A serving robot's laser scanner looks out through a low slot above the base. Close the back of that slot on either side of the scanner, so that nobody sees or reaches the works behind.

Datum: the robot's midline on top of the slot's floor, at the slot's back. The scanner is 60 mm wide on the midline and ends 15 mm ahead of the datum. It needs 4 mm at each side, as the floor slides in past it from the front, with all that stands on it. On its way the floor also passes under the skirt's lower edge, which lies 130 mm ahead of the datum on the midline. That edge hangs 41.8 mm above the floor and must not be touched, as the skirt shifts a little when it is fitted. Above the datum the slot is open up to a deck, 80.8 mm over the floor. The deck ends 152 mm out, and between it and the skirt the slot is open further up. The floor's rear edge lies 6 mm behind the datum as far as 122 mm out, then runs straight to a point 191 mm out and 63 mm behind. Stay on the floor, and leave the scanner as much sideways view as it allows.

Expect a cleaner's cloth, about 20 N. One for each side, 300 a year.

The floor's edge sets the path: straight across, then slanting back. I follow it with one strip of 2 mm black ABS, laser-cut and bent hot over a form, which needs no mould.

The strip starts 34 mm from the midline, 4 mm clear of the scanner. It runs straight to 120 mm, turns back by 42 degrees at an inside radius of 10 mm, and goes on for 85 mm. Its end lies 191 mm out and 60 mm back, at the floor's far corner, so the view to the side stays open.

At 40 mm high it passes 1.8 mm under the skirt's edge. It is bonded to the floor along its lower edge and has no holes or tabs. Top and bottom edges are alike, so the same piece turned over fits the other side.

The strip alone does not keep hands out: 40.8 mm stay open between its top and the deck, and 68 mm between the two strips behind the scanner. It cannot grow, as it has to pass skirt and scanner, so I ask the deck's designer for a fixed apron of 2 mm black ABS, hung from the deck 3 mm behind both strips and 46 mm deep, with a tongue 60 mm wide down to the floor's level behind the scanner. It overlaps the strips' tops by 46 - 40.8 = 5.2 mm. Its screws must end flush in the deck, as the battery pack slides over it. The deck ends 39 mm short of the strips' outer ends, so at each side the apron also needs a roof of the same sheet, screwed under the deck and reaching out to 5 mm from the skirt, from 30 mm ahead of the datum back to the apron. It carries the apron's end and shuts the way over it. Without this apron the back of the slot is not closed.

The sheet's bonded edge alone would be too weak for the cloth. 20 N at the top of a free end would bear on some 40 mm of a joint 2 mm wide: 20 x 40 / (40 x 2² / 6) = 30 N/mm², more than a cemented edge can be trusted with. So a 4 mm square strip of black ABS, bent hot to the same corner, is cemented along the front of the foot and makes the joint 6 mm wide. It stops 6 mm short of the outer end, to stay on the floor, so 34 mm of it count there: 20 x 40 / (34 x 6² / 6) = 3.9 N/mm². A second square strip along the top edge keeps the piece fit for both sides.

The part in FreeCAD (millimetres):

```python
"""Slot wall. Shuts the slot on one side of the scanner; z = 0 is the sheet's front face, and x runs outward from the midline. z runs back, and y along the height from the wall's middle, 20 above the slot's floor."""

import math
import FreeCAD as App
import Part
from FreeCAD import Vector

SEAM = 1
BASE_TOP = 178
SLOT_TOP = 222
LINER_T = 2
SCANNER_W = 60
SQUARE, SQUARE_END = 4, 6  # square strips cemented along the front of both edges; they stop this far short of the outer end


def sin(degrees):
    return math.sin(math.radians(degrees))


def cos(degrees):
    return math.cos(math.radians(degrees))


def bent_sheet(xs, ys, z, t, angle, leg, radius):
    """A sheet with its underside at z, and a flange bent upward from its end at xs[1]. leg is the flange's straight length, radius the bend's inner one."""
    def bend(r, turn, along=0):
        return Vector(xs[1] + r * sin(turn) + along * cos(turn), ys[0],
                      z + t + radius - r * cos(turn) + along * sin(turn))

    outer = radius + t
    bottom, top = Vector(xs[0], ys[0], z), Vector(xs[0], ys[0], z + t)
    profile = Part.Wire([
        Part.LineSegment(bottom, bend(outer, 0)).toShape(),
        Part.Arc(bend(outer, 0), bend(outer, angle / 2), bend(outer, angle)).toShape(),
        Part.LineSegment(bend(outer, angle), bend(outer, angle, leg)).toShape(),
        Part.LineSegment(bend(outer, angle, leg), bend(radius, angle, leg)).toShape(),
        Part.LineSegment(bend(radius, angle, leg), bend(radius, angle)).toShape(),
        Part.Arc(bend(radius, angle), bend(radius, angle / 2), bend(radius, 0)).toShape(),
        Part.LineSegment(bend(radius, 0), top).toShape(),
        Part.LineSegment(top, bottom).toShape(),
    ])
    return Part.Face(profile).extrude(Vector(0, ys[1] - ys[0], 0))


SLOT_GAP, SLOT_WALL_H = SCANNER_W / 2 + 4, SLOT_TOP - BASE_TOP - LINER_T - 2 * SEAM

corner, half = 120, SLOT_WALL_H / 2
p = bent_sheet((SLOT_GAP, corner), (-half, half), 0, LINER_T, 42, 85, 10)
for y in (-half, half - SQUARE):  # one widens the foot's joint; with both, the piece can be turned over
    p = p.fuse(bent_sheet((SLOT_GAP, corner), (y, y + SQUARE), -SQUARE, SQUARE, 42, 85 - SQUARE_END, 10 + LINER_T))

result = p.removeSplitter()
Part.show(result)
```
